A bonnet tilts forward by 58° on two screws, one on each side. The screws must be tight, yet the bonnet's sheet has to turn. A small part between them makes that possible. Datum: the end face of the fixed boss that the screw enters.

- The boss is 20 mm in diameter, with an M8 thread.
- The sheet is 2 mm steel with a 12.4 mm hole and lies against the boss's face.
- The screw is an M8 × 16 button head, with a head 14 mm across.
- Each side carries up to 200 N while the bonnet tilts.
- The sheet mustn't slip off over the screw's head or rattle much.
- Outdoors, with dust and rain; 600 a year.

The screw should clamp metal to metal and leave the sheet alone. A flanged collar does that: its journal passes through the sheet and stands on the boss, so the full clamping force goes through the collar.

The journal is 12 mm in diameter and 2.4 mm long. That leaves the 2 mm sheet 0.4 mm of end play, and 0.4 mm in its hole. At 200 N it is pressed with only 200 / (12 × 2) = 8 MPa. The screw presses much harder on the journal's end, a ring from 8.5 to 11.4 mm in diameter, or 45 mm². The usual 25 N m for an M8 screw of class 8.8 gives about 25 / (0.2 × 0.008) = 15,600 N, or 345 MPa, and mild steel S235 yields at 235 MPa. So the screw must be tightened to 12 N m only: that gives 7500 N and 166 MPa, which S235 bears, and still holds the collar fast against 200 N.

The flange, 22 mm across and 2 mm thick, overlaps the hole by nearly 5 mm all round, which the 14 mm screw head alone would not. The bore is 8.5 mm for the M8 screw.

It is turned, drilled and parted off in one go, and blackened; a thick coating would eat up the play.

CAD program (FreeCAD, mm):

```python
"""Bonnet collar."""

import FreeCAD as App
import Part
from FreeCAD import Vector

PANEL_T = 2
COLLARS = {"bonnet": (8.5, 12, PANEL_T + 0.4, 22, 2)}


def turned(outside, inside):
    """A round piece about z, from its outside and its bore, both listed from the low end up."""
    points = [Vector(d / 2, 0, z) for d, z in [*outside, *inside[::-1]]]
    profile = Part.Face(Part.makePolygon(points + points[:1]))
    piece = profile.revolve(Vector(0, 0, 0), Vector(0, 0, 1), 360)
    return Part.makeSolid(piece.Shells[0])


def stepped(steps, lead=0.5):
    """A shaft's profile from its steps (diameter, from, to), with a lead-in on each outside corner."""
    profile = []
    for k, (d, start, end) in enumerate(steps):
        low = min(lead, (d - steps[k - 1][0]) / 4) if k else lead
        high = min(lead, (d - steps[k + 1][0]) / 4) if k < len(steps) - 1 else lead
        profile += [(d - 2 * low, start), (d, start + low)] if low > 0.2 else [(d, start)]
        profile += [(d, end - high), (d - 2 * high, end)] if high > 0.2 else [(d, end)]
    return profile


def collar_profiles(bore, journal_d, length, flange_d, flange_t):
    return stepped([(journal_d, 0, length), (flange_d, length, length + flange_t)], 0.3), [(bore, 0), (bore, length + flange_t)]


def make_collar(*sizes):
    return turned(*collar_profiles(*sizes))


result = make_collar(*COLLARS["bonnet"])
Part.show(result)
```
